- Joins a plastic terminal box to the underside of a finned motor shell, leads the motor wires across, and earths the motor.
- Datum: the middle of its face toward the box, 85.1 mm under the motor axis; x runs along the motor.
- Shell: radius 71.5 mm, with fins to 76.5 mm, 1.8 mm thick and 9° apart. In place of the lowest three, a flat rail 25 mm wide lies 9.1 mm above the datum, with M5 threads at x = -23 and 18.5. Rail and fins end at x = 31, where the shell runs on plain; a 10 mm wire hole at x = 30 cuts across the rail's end.
- A rubber grommet, 10.2 mm across, lines the wires' way from the box floor to the shell's inside.
- Box floor: 2.5 mm thick over a gasket squeezed to 0.9 mm. Its 2.9 mm tapping screws sit at (-27, ±12), (29, ±18) and (5, ±15). An M4 earth screw at (-18, -21) must be reached from inside the box.
- The box and its leads hang from it and get pulled.
- Splashing water must reach neither box nor motor, nor collect.
- 30,000 a year.

The part must fit a round, finned shell on one side and a flat box on the other, and conduct. Die-cast A380 does all three in one piece.

It is a 78 x 64 mm tray with 3 mm walls, its rim shaped to the shell and fins. Sealing that rim would be hard, so the hollow stays open to the weather and drains through two 6 mm notches, cut down to the floor. The openings are sealed instead. Each M5 boss meets the rail metal to metal, which makes the earth path, and holds an O-ring of 1.5 mm cord in a seat 1.15 mm deep. The grommet seals the wire hole, as it is 0.2 mm wider than the 10 mm holes in riser and shell.

The other screw holes are blind, 7.2 mm deep for the tapping screws and 11 mm for the earth screw, so no water passes through them. The earth boss stands 4.4 mm below the sole, through gasket and floor, so its face lies 1 mm inside the box.

After casting, only holes are drilled, and the earth screw's is tapped.

The model, in CadQuery:

```python
"""Terminal riser."""

from math import cos, radians, sin, tan
import cadquery as cq

CORE_DRAFT = 3
CAST_ROUND = 1
TAP_DRILL = {4: 3.3, 5: 4.2, 6: 5, 8: 6.8}
SHELL_R = 71.5
FIN_R = 76.5
RAIL_WIDTH, RAIL_Z = 25, -76  # seat of the terminal riser
SEAL_ROOM = 0.9
TAPPER_BOSS_D = 6
CAST_PILOT_D = 2.6  # for a 2.9 mm tapping screw in cast aluminium, DIN 7975
RISER_X = 185
RISER = (78, 64, 23)
RISER_WALL = 3
BOX_Z = -86
BOX_WALL = 2.5
RISER_SCREW_X, LEAD_HOLE_X, LEAD_HOLE_D, EARTH_AT = (162, 203.5), 215, 10, (167, -21)
RING_SEAT = (9.2, 1.15)
RISER_SINK = (10.6, 1.2)
DRAIN_X, DRAIN_WIDTH = (165, 200), 6  # notches down to the floor, in the riser's wall on the +Y side
EARTH_THREAD, EARTH_DRILL, TAPPER_DRILL = 9, 11, 7.2  # blind, as the riser's hollow is open to the weather
BASE_SCREWS = [(x, side * y) for x, y in ((158, 12), (214, 18)) for side in (-1, 1)]
RISER_Z = BOX_Z + SEAL_ROOM
EARTH_Z = BOX_Z - BOX_WALL - 1
STRIP_X = 190
STRIP_PITCH = 7.5
STRIP_SCREWS = [(STRIP_X, side * 2 * STRIP_PITCH) for side in (-1, 1)]


def polar(radius, angle):
    return radius * cos(radians(angle)), radius * sin(radians(angle))


def drafted(depth, angle):
    return depth * tan(radians(angle))


def drill_point(d, angle=140):
    return drafted(d / 2, 90 - angle / 2)


def block(size, start, end, corner, draft):
    """A rectangular pad or pocket from start to end; it narrows toward the end."""
    less = drafted(abs(end - start), draft)
    wide = cq.Sketch().rect(size[0], size[1]).vertices().fillet(corner)
    narrow = cq.Sketch().rect(size[0] - 2 * less, size[1] - 2 * less).vertices().fillet(corner - less)
    return (
        cq.Workplane("XY")
        .placeSketch(wide.moved(cq.Location((0, 0, start))), narrow.moved(cq.Location((0, 0, end))))
        .loft(ruled=True)
    )


def notch(middle, mouth, floor, radius):
    """Section of a drafted notch from the riser's rim down to its floor, with rounded corners."""
    top = RISER[2]
    half = mouth / 2
    foot = half - drafted(top - floor, CORE_DRAFT)
    corners = [(middle - foot, floor), (middle + foot, floor), (middle + half, top), (middle - half, top)]
    return cq.Sketch().polygon(corners + corners[:1]).vertices("<Y").fillet(radius)


def boss(radius, tip, sunk, base, top, blend):
    """A cast boss that blends into the face at base."""
    foot = radius + CAST_ROUND
    corners = [(0, sunk), (foot, sunk), (foot, base), (radius, base), (tip, top), (0, top)]
    section = (
        cq.Sketch()
        .polygon(corners + corners[:1])
        .vertices(cq.selectors.NearestToPointSelector((radius, base, 0)))
        .fillet(blend)
    )
    return cq.Workplane("XZ").placeSketch(section).revolve(360, (0, 0, 0), (0, 1, 0))


def cored(d, start, end, at, draft):
    """The core of a round hole that narrows from start to end."""
    length = abs(end - start)
    way = 1 if end > start else -1
    return cq.Solid.makeCone(
        d / 2, d / 2 - drafted(length, draft), length, cq.Vector(at[0], at[1], start), cq.Vector(0, 0, way)
    )


def from_station(x0, spots):
    return [(x - x0, y) for x, y in spots]


length, width, height = RISER
rail, earth_face = RAIL_Z - RISER_Z, EARTH_Z - RISER_Z
screws, lead = [(x - RISER_X, 0) for x in RISER_SCREW_X], [(LEAD_HOLE_X - RISER_X, 0)]
earth, tappers = from_station(RISER_X, [EARTH_AT]), from_station(RISER_X, STRIP_SCREWS + BASE_SCREWS)

# Drained saddle between the shell and the box; its screw bosses meet the rail
# metal to metal, each round an O-ring. Origin in the middle of its sole.
hollow = (
    block((length - 2 * RISER_WALL, width - 2 * RISER_WALL), height, RISER_WALL, corner=2.5, draft=2)
    .faces("<Z")
    .edges()
    .fillet(1)
)
riser = block((length, width), height, 0, corner=4, draft=1).cut(hollow)

# The room that shell, rail and fins take out of the riser's rim
shell = cq.Workplane("YZ").moveTo(0, -RISER_Z).circle(SHELL_R + 0.3).extrude(length, both=True)
riser = riser.cut(shell)
slots = [notch(0, RAIL_WIDTH + 2.5, rail, 0.6)]
for angle in (-117, -108, -72, -63):
    y, z = polar(FIN_R, angle)
    slots.append(notch(y * 0.965, 6.5, z - RISER_Z - 0.6, 0.6))
for slot in slots:
    riser = riser.cut(cq.Workplane("YZ").placeSketch(slot).extrude(length, both=True))

# Drains
drain = notch(0, DRAIN_WIDTH + 2 * drafted(height - RISER_WALL, CORE_DRAFT), RISER_WALL, CAST_ROUND)
for x in DRAIN_X:
    riser = riser.cut(
        cq.Workplane("XZ", origin=(x - RISER_X, width / 2 - 2 * RISER_WALL, 0)).placeSketch(drain).extrude(-width)
    )

# Bosses
for radius, places in (
    (RISER_SINK[0] / 2 + 2, screws),
    (LEAD_HOLE_D / 2 + 2.5, lead),
    (4.5, earth),
    (TAPPER_BOSS_D / 2, tappers),
):
    pillar = boss(radius, radius - 0.4, 1, RISER_WALL, rail, 0.8)
    for x, y in places:
        riser = riser.union(pillar.translate((x, y, 0)))
earth_boss = boss(4.4, 4.4 - drafted(abs(earth_face), CORE_DRAFT), 0.5, 0, earth_face, CAST_ROUND)
riser = riser.union(earth_boss.translate((*earth[0], 0)))

# Screw holes with the O-ring's seat above and the sink below
for place in screws:
    riser = (
        riser.cut(cored(6.1, rail, 0, place, 2))
        .cut(cored(RING_SEAT[0], rail, rail - RING_SEAT[1], place, CORE_DRAFT))
        .cut(cored(RISER_SINK[0], 0, RISER_SINK[1], place, CORE_DRAFT))
    )

riser = riser.cut(cq.Workplane("XY").pushPoints(lead).circle(LEAD_HOLE_D / 2).extrude(rail))

# A tapped hole behind the plane of its mouth, with the drill's run-on
core = TAP_DRILL[4]
earth_hole = (
    cq.Workplane("XZ", origin=(*earth[0], earth_face))
    .polyline(
        [
            (0, -1),
            (4 / 2, -1),
            (4 / 2, EARTH_THREAD),
            (core / 2, EARTH_THREAD),
            (core / 2, EARTH_DRILL),
            (0, EARTH_DRILL + drill_point(core)),
        ]
    )
    .close()
    .revolve(360, (0, 0, 0), (0, 1, 0))
)
riser = riser.cut(earth_hole)

riser = riser.cut(cq.Workplane("XY").pushPoints(tappers).circle(CAST_PILOT_D / 2).extrude(TAPPER_DRILL))

result = riser
```
